Close the rear of a 160 mm servomotor that works at a robot's wrist. The cap covers the brake, holds the fixed half of the angle sensor on the shaft's axis and carries both plug sockets. It must keep out dust and jets of water (IP65).

Measure from the rear face of the motor's end shield, going back.
- Shield: an octagon 156 mm across flats, with a spigot 130 mm across and 6 mm long that has an O-ring.
- Brake: 84 mm across, ends at 45 mm.
- Sensor: 52 mm across and 20 mm long, from 51 to 71 mm, bonded in. The shaft ends with it.
- Four M6 × 80 screws at radius 74.5 mm, at 67.5°, 157.5°, 202.5° and 292.5° from the middle of the sockets' flank. Each needs 12 mm of thread beyond the shield, which is 8 mm thick.
- Two sockets side by side on one flank: flanges 28 mm square, M3 screws 22.6 mm apart, leads through 16 mm.

800 a year, for two motors in each robot.

A deep shell with an inner boss and thick corners would waste most of a solid block, so the cap is sand-cast in A356 and milled where it mates.

Outside it continues the shield's octagon, tapering from 155 to 152 mm for draft. Inside it is round. That leaves metal in the corners for the M6 screws, whose heads sink 14 mm. The shank then passes 60 mm of cap and 8 of shield, and 12 mm remain for the thread.

The mouth is bored 130 mm, 7 mm deep, over the spigot. A boss hangs from the roof with a 52 mm bore for the sensor, cut in line with the mouth. A raised crown, 8 mm high, keeps a full wall above it.

One flank is milled flat 74 mm from the axis, with the sockets 34 mm apart, so their flanges clear by 6 mm. Behind the flat the wall is about 12 mm thick, so the M3 threads are blind and can't leak.

CAD program (CadQuery, mm):

```python
"""Wrist motor cap. z runs back from the motor's mounting face, so the shield's rear face is at z = 173; the sockets' flank looks along x."""

import math
import cadquery as cq

STOCK = 3                          # a facing cut clears four times this above its face
LEAD = 1                           # lead-in chamfer
RUN_OUT = 3                        # pitches drilled beyond a blind thread

# The motor's frame size
WIDTH = 160
STATOR_D = 130
TIE_R = 74.5
TIE_CLEARANCE, TIE_COUNTERBORE = 6.6, 11

# The sockets, for power and for signals
SOCKET_Y = (17, -17)
SPACING = 22.6                     # of the flange's four screws
SCREW, PITCH = 3, 0.5
TAP_DRILL = 2.5
WAY = 16                           # the leads' hole under it

SHIELD_END = 173
MOTOR_LENGTH = 255
SHIELD_SPIGOT = 6
CAP_WALL = 7
CAP_CROWN = 8
CAP_SINK = 14
RESOLVER_Z = (224, 244)
RESOLVER_D = 52
SOCKET_Z = 220
SOCKET_SINK = 6
SOCKET_FLAT = 42


def polar(r, angle):
    return r * math.cos(math.radians(angle)), r * math.sin(math.radians(angle))


def octagon(width, z):
    corner_r = width / 2 / math.cos(math.radians(22.5))
    points = [cq.Vector(*polar(corner_r, 22.5 + 45 * i)) for i in range(8)]
    outline = cq.Sketch().face(cq.Wire.makePolygon(points, close=True)).vertices().fillet(10).reset()
    return outline.moved(cq.Location(cq.Vector(0, 0, z)))


def pilot_bore(d, mouth, floor):
    """A bore that opens downwards, with a lead-in."""
    r = d / 2
    return (
        cq.Workplane("XZ")
        .polyline([(0, floor), (r, floor), (r, mouth + LEAD), (r + LEAD, mouth), (r + LEAD, mouth - LEAD), (0, mouth - LEAD)])
        .close()
        .revolve(360, (0, 0, 0), (0, 1, 0))
    )


shoulder = MOTOR_LENGTH - CAP_CROWN
mouth, roof = SHIELD_END - 2, shoulder - CAP_WALL

skin = (
    cq.Workplane("XY")
    .placeSketch(octagon(WIDTH - 5, mouth), octagon(WIDTH - 8, shoulder))
    .loft(ruled=True)
    .edges()
    .filter(lambda e: abs(e.Center().z - shoulder) < 0.1)
    .chamfer(2)
)
crown = (
    cq.Workplane("XY")
    .placeSketch(octagon(WIDTH * 0.72, shoulder), octagon(WIDTH * 0.72 - 4, MOTOR_LENGTH))
    .loft(ruled=True)
)

room = (
    cq.Workplane("XZ")
    .polyline([
        (0, mouth), (STATOR_D / 2 - 2, mouth), (STATOR_D / 2 - 4, roof), (35, roof),
        (34, RESOLVER_Z[0]), (RESOLVER_D / 2 - 2, RESOLVER_Z[0]),
        (RESOLVER_D / 2 - 3, RESOLVER_Z[1] + 3), (0, RESOLVER_Z[1] + 3),
    ])
    .close()
    .revolve(360, (0, 0, 0), (0, 1, 0))
    .edges()
    .filter(lambda e: abs(e.Center().z - roof) < 0.1)
    .fillet(3)
)

facing = cq.Workplane("XY", origin=(0, 0, SHIELD_END)).circle(WIDTH / 2 + 10).extrude(-4 * STOCK)

cap = (
    skin.union(crown)
    .cut(room)
    .cut(facing)
    .cut(pilot_bore(STATOR_D, SHIELD_END, SHIELD_END + SHIELD_SPIGOT + 1))
    .cut(pilot_bore(RESOLVER_D, *RESOLVER_Z))
)

# The sockets' flat
socket_x = WIDTH / 2 - SOCKET_SINK
socket_face = cq.Workplane("YZ", origin=(socket_x, 0, SOCKET_Z))
cap = cap.cut(socket_face.rect(WIDTH, SOCKET_FLAT).extrude(SOCKET_SINK))

# For the tie screws
cap = (
    cap.copyWorkplane(cq.Workplane("XY", origin=(0, 0, shoulder)))
    .pushPoints([polar(TIE_R, a) for a in (67.5, 157.5, 202.5, 292.5)])
    .cboreHole(TIE_CLEARANCE, TIE_COUNTERBORE, CAP_SINK, shoulder - SHIELD_END)
)

# For each socket's leads and screws
s = SPACING / 2
socket_screws = [(y + dy, dz) for y in SOCKET_Y for dy, dz in ((s, s), (-s, s), (-s, -s), (s, -s))]
for points, d, depth in (
    ([(y, 0) for y in SOCKET_Y], WAY, 21),
    (socket_screws, SCREW, 8),
    (socket_screws, TAP_DRILL, 8 + RUN_OUT * PITCH),
):
    cap = (
        cap.copyWorkplane(cq.Workplane("YZ", origin=(socket_x, 0, SOCKET_Z)))
        .pushPoints(points)
        .hole(d, depth)
    )

result = cap
```
